The crank turns a motor's rotation into a 30 mm stroke that rocks a sculpture. It also works as the sliding plate of a safety clutch, so it will sometimes slip on its seat.

From the axis outwards: it rides on a steel journal of 11.95 mm, gripped between a steel flange and a spring washer, both 18 mm across, in a 5 mm gap. The spring presses with 25 N. A bought ball stud with an M3 thread 4.5 mm long goes into the outer face; its ball centre stands 9.5 mm off that face and carries about 7 N when the clutch slips, slanted up to 33° out of the crank's plane. A fixed plate lies 27 mm below the axis, and I'd like 5 mm of air to it. It runs dry, indoors, at 52 rpm. We need three a year.

Brass C360 slides dry on steel without seizing and mills easily, so the crank can be its own friction plate. It is cut from flat bar, with bore, stud hole and outline from one zero.

A 30 mm stroke puts the stud 15 mm from the axis. The bore is 12 mm H7, which leaves 0.05 mm on the journal. The eye is 20 mm across, so the friction ring bears on flat metal right out to its 18 mm edge, inside the 0.3 mm chamfer.

At 5 mm thick it takes the full 4.5 mm of stud thread. The boss is 9 mm, with 3 mm of brass round the thread. Its end sweeps 19.5 mm and clears the plate by 7.5 mm.

The ball stands 12 mm from the middle of the bore and 24 mm from the flange's far edge. At the full slant it tips the crank with 7 × (0.84 × 12 + 0.54 × 24) = 161 N mm. The spring holds it flat with 25 × 9 = 225 N mm.

CAD program (build123d, mm):

```python
"""Crank."""

import math
from build123d import *

M3 = 3
BREAK = 0.3
HUB_D = 12
THROW, CRANK_T, CRANK_D, BOSS_D = 15, 5, 20, 9


def crank_outline():
    lean = math.asin((CRANK_D - BOSS_D) / 2 / THROW)  # of the straight sides
    eye, boss = [(d / 2 * math.cos(lean), y + d / 2 * math.sin(lean)) for d, y in ((CRANK_D, 0), (BOSS_D, THROW))]
    with BuildSketch() as outline:
        with BuildLine():
            Line(eye, boss)
            ThreePointArc(boss, (0, THROW + BOSS_D / 2), (-boss[0], boss[1]))
            Line((-boss[0], boss[1]), (-eye[0], eye[1]))
            ThreePointArc((-eye[0], eye[1]), (0, -CRANK_D / 2), eye)
        make_face()
    return outline.sketch


with BuildPart() as crank:
    extrude(crank_outline(), amount=CRANK_T, dir=(0, 0, 1))
    Hole(HUB_D / 2)  # H7
    chamfer(crank.edges().filter_by(Plane.XY), BREAK)
    with Locations((0, THROW)):
        Hole(M3 / 2)  # for the ball stud

result = crank.part
```
